Between the steel core of a stepper motor and its eight coils, at the front end, something must insulate the wire and guide it; the yearly need is 200,000. The core is 16.5 mm long and has eight pole stems 4.4 mm wide at 45°, with slots between them that start 14.3 mm from the axis, end 18.8 mm from it at the stems and 20.3 mm midway, and open 1.6 mm wide into a 26 mm bore, and a like part comes from the rear. A needle lays 125 turns of 0.19 mm wire on each stem, 2 mm thick, then leads six crossovers of two phases to the next coil but one; the winding can reach 135 °C, and the cap in front leaves an octagon 38.6 mm across and 5.4 mm deep round a 23 mm boss.

One moulding in heat-stabilised PA6 can line all eight slots and carry the wire guides, where paper liners would need separate guides. It stands 130 °C for long, so 135 °C must stay a peak.

The liners reach 8 mm into the core, just under half its length, so two parts never meet and hold each other off. They are 0.75 mm thick at the root and about 0.6 mm at the tip, after 0.5° of draft on each side. A slit of 1.8 mm keeps the needle's way open.

Over each stem lies a saddle 0.7 mm high with 0.5 mm edges, so the wire doesn't bend over sharp steel. The coil ends 2.7 mm above the core, and a 3.6 mm flange keeps it out of the bore.

Eight pegs, 4.6 mm high, stand on the corners of a 2.6 mm rim. Their free 2 mm gives the two phases separate heights, and the crossovers run round the outside.

The model, in CadQuery:

```python
"""Front insulator. The crossovers run round the outside of its eight pegs."""

from math import cos, radians, sin, sqrt, tan
import cadquery as cq

EDGE_BREAK = 0.15
CORE_W = 42
POLES = 8
STEM_W, SHOE_BACK, YOKE_AF = 4.4, 14.3, 37.6  # the stems carry the magnet's flux to the yoke as well as the coils'
SLOT_R = 0.4
LINER, LINER_PLAY, LINER_L = 0.75, 0.05, 8  # slot walls: 0.6 at their tips, the least that the mould fills
MOULD_DRAFT = 0.5
RIM_AF, RIM_H, RIM_R = 37.8, 2.6, 1
SADDLE_H, SADDLE_R = 0.7, 0.5  # over each pole stem
FLANGE_D, FLANGE_H, FLANGE_TOP_W, FLANGE_SHOULDER = 27.8, 3.6, 6, 1.5  # keeps the coil out of the bore
SLIT_W = 1.8  # for the winding needle
WIRE_PEG_D, WIRE_PEG_H, WIRE_PEG_AT = 1.6, 4.6, 19  # on the rim's corners; the wire is pulled against their outer side
POLE_PITCH = 360 / POLES
HALF_POLE = POLE_PITCH / 2
SLEEVE = LINER + LINER_PLAY


def polar(radius, angle):
    return radius * cos(radians(angle)), radius * sin(radians(angle))


def slope(height, angle):
    return height * tan(radians(angle))


SLOT_ANGLES = [HALF_POLE + p * POLE_PITCH for p in range(POLES)]


def rotated(x, y, angle):
    c, s = polar(1, angle)
    return x * c - y * s, x * s + y * c


def turned(body, angle):
    return body.rotate((0, 0, 0), (0, 0, 1), angle)


def octagon(across):
    points = [polar(across / 2 / cos(radians(HALF_POLE)), angle) for angle in SLOT_ANGLES]
    return cq.Sketch().polygon(points + points[:1])


def hanging(sketch, top, depth, angle):
    """The sketch at the height top, drawn down with draft."""
    plane = cq.Plane(origin=(0, 0, top), xDir=(1, 0, 0), normal=(0, 0, -1))
    return cq.Workplane(plane).placeSketch(sketch).extrude(depth, taper=angle)


def slot(inset=0.0):
    """The winding slot between two poles, about +x, or an outline that far inside it."""
    side, yoke, half = STEM_W / 2 + inset, YOKE_AF / 2 - inset, radians(HALF_POLE)
    at_shoe = rotated((SHOE_BACK + inset - side * sin(half)) / cos(half), side, -HALF_POLE)
    at_yoke = rotated(yoke, side, -HALF_POLE)
    shape = cq.Sketch().polygon(
        [at_shoe, at_yoke, (yoke / cos(half), 0), (at_yoke[0], -at_yoke[1]), (at_shoe[0], -at_shoe[1]), at_shoe]
    )
    if inset < SLOT_R:
        shape = shape.vertices().fillet(SLOT_R).reset()
    return shape


def slot_liner():
    """Lines half the length of one slot, below z = 0, with a slit for the needle."""
    lean = slope(LINER_L, MOULD_DRAFT)
    opening = (
        slot(SLEEVE - lean)
        .push([(SHOE_BACK, 0)])
        .rect(4 * SLEEVE, SLIT_W + 2 * lean)
        .reset()
        .clean()
    )
    cavity = (
        cq.Workplane("XY", origin=(0, 0, -LINER_L))
        .placeSketch(opening)
        .extrude(LINER_L, taper=MOULD_DRAFT)
    )
    return hanging(slot(LINER_PLAY), 0, LINER_L, MOULD_DRAFT).cut(cavity)


def pole_end():
    """The saddle over one pole stem, and the flange in front of its coil."""
    back, bore = SHOE_BACK + SLEEVE, FLANGE_D / 2
    half = radians(HALF_POLE)
    stem = STEM_W / 2 + SLEEVE
    back_x = (back - stem * sin(half)) / cos(half)
    inner = rotated(sqrt(bore**2 - (SLIT_W / 2) ** 2), -SLIT_W / 2, HALF_POLE)
    outer = rotated(back, -SLIT_W / 2, HALF_POLE)
    flange = (
        cq.Workplane("XY")
        .moveTo(inner[0], -inner[1])
        .lineTo(outer[0], -outer[1])
        .lineTo(back_x, -stem)
        .lineTo(back_x, stem)
        .lineTo(*outer)
        .lineTo(*inner)
        .threePointArc((bore, 0), (inner[0], -inner[1]))
        .close()
        .extrude(FLANGE_H, taper=MOULD_DRAFT)
    )
    foot = FLANGE_TOP_W / 2 + 2 * FLANGE_SHOULDER
    shoulders = (
        cq.Workplane("YZ")
        .polyline([
            (-foot, 0),
            (foot, 0),
            (foot, FLANGE_H - 2 * FLANGE_SHOULDER),
            (FLANGE_TOP_W / 2, FLANGE_H),
            (-FLANGE_TOP_W / 2, FLANGE_H),
            (-foot, FLANGE_H - 2 * FLANGE_SHOULDER),
        ])
        .close()
        .extrude(CORE_W)
    )
    saddle = (
        cq.Workplane("XY")
        .box(YOKE_AF / 2 - LINER / 2 - SHOE_BACK, STEM_W + 2 * SLEEVE, SADDLE_H, centered=(False, True, False))
        .edges("|X and >Z")
        .fillet(SADDLE_R)
        .translate((SHOE_BACK, 0, 0))
    )
    return flange.intersect(shoulders).union(saddle)


def rim(height):
    """The octagonal wall behind the coil ends."""
    inside = YOKE_AF / 2 - SLEEVE + slope(height, MOULD_DRAFT)
    outline = octagon(RIM_AF).vertices().fillet(RIM_R).reset()
    wall = cq.Workplane("XY").placeSketch(outline).extrude(height, taper=MOULD_DRAFT)
    return wall.cut(hanging(octagon(2 * inside), height, height, MOULD_DRAFT))


def wire_peg():
    tip = WIRE_PEG_D / 2 - slope(WIRE_PEG_H, MOULD_DRAFT)
    return (
        cq.Workplane("XZ")
        .polyline([
            (0, 0),
            (WIRE_PEG_D / 2, 0),
            (tip, WIRE_PEG_H - EDGE_BREAK),
            (tip - EDGE_BREAK, WIRE_PEG_H),
            (0, WIRE_PEG_H),
        ])
        .close()
        .revolve(360, (0, 0, 0), (0, 1, 0))
    )


peg_angles = SLOT_ANGLES

former = rim(RIM_H)
end, liner, peg = pole_end(), slot_liner(), wire_peg()
for p in range(POLES):
    former = former.union(turned(end, p * POLE_PITCH))
for angle in SLOT_ANGLES:
    former = former.union(turned(liner, angle))
for angle in peg_angles:
    former = former.union(peg.translate((*polar(WIRE_PEG_AT, angle), 0)))

result = former
```
